On the back of a mains controller, a small plate lies flat on the rear wall and holds the supply breaker beside a swinging guard. Datum: y right of centre seen from behind, z from the case's underside.

The breaker is centred at (-85.5,96.5), snaps into a 22 x 46 opening and grips 1.2 mm of sheet. Two round sockets bolt through the plate: (-84,51), body 24, M3 on a 26 square; and (-48.5,51), body 28, M3 on a 29.4 square. The wall has further M3 threads at (-38,81.5), (-38,114) and (-57,97).

The last takes the guard's post, 7 across. The guard is a channel 14 wide with 1.2 flanges. From the post it points left, swinging from 45° to 10° below horizontal, and must be stopped at both ends. Room: y -103 to -21, z 26 to 124, but a socket flange fills y above -28.5 from z 83 to 118. Clean-room air. Make 1,000 a year.

The breaker's grip settles the thickness: 1.2 mm DC01 steel, laser-cut flat, tumbled and nickel-plated.

The plate is an L, from y -101 to -28 below z 72.5 and only to y -63.5 above, which keeps it away from the neighbouring socket. Two fingers, 6 mm wide with 7 mm round ends, reach from the upper leg to the outer threads. A tongue 12 mm wide runs under the guard's post, so the post clamps the plate as well.

One 3 mm pin can stop the guard both ways if it stands between the flanges, on the middle line of the 35° swing. From that line to a flange's inner face, less the pin's radius, is 7 - 1.2 - 1.5 = 4.3 mm. The pin therefore stands 4.3 / sin 17.5° = 14.3 mm from the pivot, at (-69.7, 90.4). That leaves 3.3 mm of metal to the breaker's opening.

The part in CadQuery (millimetres):

```python
"""Switch plate, drawn flat: X is y, right of centre seen from behind; Y is z, the height from the case's underside; Z = 0 lies on the wall."""

from math import cos, radians, sin
import cadquery as cq

T = 1.2
END_W = 202
CLEAR = {2: 2.4, 3: 3.4, 4: 4.5}
INLET = ((-84, 51), 33, 26, 25, 26)  # bayonet shell, 3 pins
HEATER = ((-48.5, 51), 37, 29.4, 31.75, 30)  # 1 1/4-18 UNEF thread and hole square of MIL-DTL-5015 size 20, on a short shell
BREAKER = (-85.5, 96.5)
BREAKER_HOLE = (22, 46)
PLATE_Y, PLATE_H, PLATE_NOTCH, PLATE_STEP = (-END_W / 2, -28), (32, 123), -63.5, 72.5
FINGERS, FINGER_W = [(-38, 81.5), (-38, 114)], 6
PIVOT = (-57, 97)
GUARD_W = 14
GUARD_OPEN = 45
GUARD_SWING, TONGUE = 35, (16, 12)  # swing to closed, tongue of the switch plate under the post
PIN_D = 3
PIN_REACH = (GUARD_W / 2 - T - PIN_D / 2) / sin(radians(GUARD_SWING / 2))
PIN_ANGLE = radians(GUARD_OPEN - GUARD_SWING / 2)
STOP_PIN = (PIVOT[0] - PIN_REACH * cos(PIN_ANGLE), PIVOT[1] - PIN_REACH * sin(PIN_ANGLE))


def square(centre, pitch):
    return [(centre[0] + x * pitch / 2, centre[1] + y * pitch / 2) for x in (-1, 1) for y in (-1, 1)]


SOCKET_SCREWS = [p for socket in (INLET, HEATER) for p in square(socket[0], socket[2])]

(left, right), (low, high) = PLATE_Y, PLATE_H
plate = (
    cq.Workplane("XY")
    .polyline([(left, low), (right, low), (right, PLATE_STEP), (PLATE_NOTCH, PLATE_STEP), (PLATE_NOTCH, high), (left, high)])
    .close()
    .extrude(T)
)
for x, y in FINGERS:
    finger = cq.Workplane("XY", origin=(PLATE_NOTCH, y, 0)).box(x - PLATE_NOTCH, FINGER_W, T, centered=(False, True, False))
    plate = plate.union(finger)

notch_corners = cq.selectors.BoxSelector((PLATE_NOTCH - 0.1, low, -1), (PLATE_NOTCH + 0.1, high - 1, T + 1))
plate = plate.edges("|Z").edges(notch_corners).chamfer(2)
plate = plate.edges("|Z").edges("<Y or >Y or >X").fillet(1)

finger_ends = cq.Workplane("XY").pushPoints(FINGERS).circle(FINGER_W / 2 + 0.5).extrude(T)
tongue = (
    cq.Workplane("XY")
    .transformed(offset=(*PIVOT, 0), rotate=(0, 0, GUARD_OPEN))
    .moveTo(-TONGUE[0] / 2, 0)
    .slot2D(TONGUE[0] + TONGUE[1], TONGUE[1])
    .extrude(T)
)
plate = plate.union(finger_ends).union(tongue)

result = (
    plate.faces(">Z")
    .workplane(origin=(0, 0, T))
    .pushPoints([BREAKER])
    .rect(*BREAKER_HOLE)
    .cutThruAll()
    .pushPoints([INLET[0]])
    .hole(INLET[4])
    .pushPoints([HEATER[0]])
    .hole(HEATER[4])
    .pushPoints(SOCKET_SCREWS + FINGERS + [PIVOT])
    .hole(CLEAR[3])
    .pushPoints([STOP_PIN])
    .hole(PIN_D)
)
```
